An upright thruster sits in a well of an underwater vehicle's float and needs a bracket to hold it to the roof plate below.

Datum is the thruster's centre, 90 mm above the roof's top face. Its foot ends in a vertical face 205 mm from the axis, 100 mm wide and 84 mm high. That face has four M10 threads on a 56 mm square, centred on the datum's height. A 14 mm moulded lead comes out of the middle of the face, through a slot 18 mm wide, and cannot be unplugged there. The thruster is lowered from above with its lead attached.

The well is 150 mm wide at the bracket. Thrust is at most 2.8 kN, up or down. Welding to the roof is fine. Seawater, 36 a year.

Thrust acts 205 mm in front of the bracket, so it bends the plate at its foot. For a 20 mm plate without ribs the lever to mid-thickness is 215 mm: 2.8 kN × 215 mm = 0.60 kN·m. Over a width of 110 mm that is 82 MPa. Welded 6061 yields at about 115 MPa there, so a bare plate needs 20 mm; 15 mm would reach about 144 MPa. At its lower screws two holes raise the stress to 102 MPa, but that row is 62 mm above the weld, in full-strength metal.

Fatigue is where a bare plate falls short. From full thrust up to full thrust down, its weld would swing by 2 × 82 = 164 MPa. Fillet-welded aluminium stands a swing of about 25 MPa two million times, so 164 MPa only 2,000,000 × (25/164)³, or some 7000 times, and a thruster that holds depth reverses often. So two upright ribs, 10 mm thick, 60 mm deep and 125 mm high, are welded to the plate's back along the side edges and to the roof. Plate and ribs together have a second moment of area of 1,680,000 mm⁴, and bend about a line 24 mm behind the front face, 56 mm from the ribs' back edges. The swing falls to 2 × 2.8 kN × 229 mm × 56 mm / 1,680,000 mm⁴, or about 43 MPa. That is good for 2,000,000 × (25/43)³, or some 390,000 times, and at half thrust for eight times as many. The plate stays at 20 mm, as 15 mm would bring the 390,000 down to some 280,000.

The well has 85 mm of room behind the plate, so 25 mm stays free. The ribs are 90 mm apart, which leaves 9 mm beside each screw's head for the weld. Their welds soften the metal at the lower screws too, but the ribs bring the stress there down from 102 MPa to about 22 MPa.

The sum for the ribs takes the roof as stiff. The roof is only 12 mm thick and bears the same moment, 0.64 kN·m up or down, so its designer is asked to stiffen it under the ribs until it too swings by no more than 43 MPa.

The plate, 110 × 140 mm, and both ribs are flat and laser-cut from 6061-T6. Four 11 mm holes take the M10 screws.

A 22 mm slot runs from the centre out through the top edge. The lead drops into it as the thruster comes down, so nothing has to be threaded through.

The part in build123d (millimetres):

```python
"""Lifter bracket. The origin is level with the thruster's centre, on the face that meets its foot, 205 mm from its axis; y is up, z away from the thruster."""

from build123d import *

Z = Vector(0, 0, 1)
SIDES = (1, -1)  # port, starboard
CLEAR = {3: 3.4, 4: 4.5, 5: 5.5, 6: 6.6, 8: 9, 10: 11, 12: 13.5, 16: 17.5, 30: 33}


def corners(a, b, about=(0, 0)):
    return [(about[0] + i * a, about[1] + j * b) for i in SIDES for j in SIDES]


def mirrored(half):
    """A whole outline from its right half, listed from bottom to top."""
    return [*half, *((-p[0], *p[1:]) for p in reversed(half))]


THICK = 20
FLOAT_Z = 1280
FOOT_W = 100
FOOT_BOLT = 28
MOTOR_LEAD = 18
LIFTER_Z = 1370
RIB, RIB_TOP = (10, 60), 35  # thickness and depth; the ribs end below the plate's rounded corners
BASE = (Align.CENTER, Align.CENTER, Align.MIN)


def outline(points):
    """A closed outline through (x, y) or (x, y, corner radius)."""
    if sum(a[0] * b[1] - b[0] * a[1] for a, b in zip(points, [*points[1:], points[0]])) < 0:
        points = points[::-1]
    with BuildSketch() as s:
        Polygon(*[p[:2] for p in points], align=None)
        for p in points:
            if len(p) > 2 and p[2]:
                fillet(s.vertices().sort_by_distance((p[0], p[1], 0))[0], p[2])
    return s.sketch


def holes(points, d, depth, along=Z):
    with Locations([Plane(Vector(p), z_dir=along).location for p in points]):
        Cylinder(d / 2, depth, align=BASE, mode=Mode.SUBTRACT)


with BuildPart() as p:
    extrude(outline(mirrored([(55, FLOAT_Z - LIFTER_Z), (55, 50, 12)])), THICK)
    for s in SIDES:  # ribs, welded to the plate's back and to the roof, against fatigue
        a, b, low = s * (55 - RIB[0]), s * 55, FLOAT_Z - LIFTER_Z
        extrude(Pos(0, 0, THICK) * outline([(a, low), (b, low), (b, RIB_TOP), (a, RIB_TOP)]), RIB[1])
    holes(corners(FOOT_BOLT, FOOT_BOLT), CLEAR[10], THICK)
    with BuildSketch():  # open at the top, so that the thruster comes down with its lead
        SlotCenterPoint((0, FOOT_W / 2), (0, 0), MOTOR_LEAD + 4)
    extrude(amount=THICK, mode=Mode.SUBTRACT)

result = p.part
```
